The door of a small dive housing turns on this pin. Positions are in mm along the hinge, from its middle.

- The door has two plastic knuckles, 16 wide and centred at ±20, so their outer faces are at ±28. Their holes are 2.1 across.
- Each knuckle is forked round a lug of the case, 7 wide in a slot of 7.4. The lugs' holes are 2.2 across, and the case turns freely on the pin there.
- The pin goes in from one side, through all the holes, and must then stay put in the door without standing out at either end.
- The gasket and pads push the door with 70 N at the hinge, shared by the two lugs.
- It is wetted by salt water on every dive.
- One a housing makes 200,000 a year.

Salt water decides the metal: 316 stainless wire, cut and pointed on a header, with the knurl rolled.

A plain 2.0 mm pin slides through every hole, so something must hold it. I knurl only the last 2.2 mm at one end. The mean diameter there is 2.11, with crests at 2.3 that bite into the 2.1 hole of the knuckle on the entry side. The rest of the pin passes freely until the final push, and the lugs still turn on smooth wire.

The length is 56 mm, flush with the knuckles' outer faces. Both ends have 0.2 mm chamfers to find the next hole.

Each lug loads the pin with 35 N across a 7.4 mm slot. Taken as a simple beam, that is 35 × 7.4 / 8 = 32 N·mm, or about 41 MPa in a 2 mm pin, far below yield.

CAD program (FreeCAD, mm):

```python
"""Hinge pin."""

import FreeCAD as App
import Part
from FreeCAD import Vector

PIN_D = 2
PIN_CHAMFER = 0.2
KNURL_D, KNURL_L = 2.11, 2.2  # drawn at its mean size; its crests stand to 2.3 and bite 0.2
HINGE_PIN_L = 56


def pin_profile(length):
    """Chamfered at both ends, with the knurl at the lower."""
    r, knurl, end = PIN_D / 2, KNURL_D / 2, length / 2
    return [(0, -end), (knurl - PIN_CHAMFER, -end), (knurl, PIN_CHAMFER - end), (knurl, KNURL_L - end), (r, KNURL_L + PIN_CHAMFER - end),
            (r, end - PIN_CHAMFER), (r - PIN_CHAMFER, end), (0, end)]


length = HINGE_PIN_L
points = [Vector(x, 0, z) for x, z in pin_profile(length)]

profile = Part.Face(Part.makePolygon(points + points[:1]))
result = profile.revolve(Vector(0, 0, 0), Vector(0, 0, 1), 360)
Part.show(result)
```
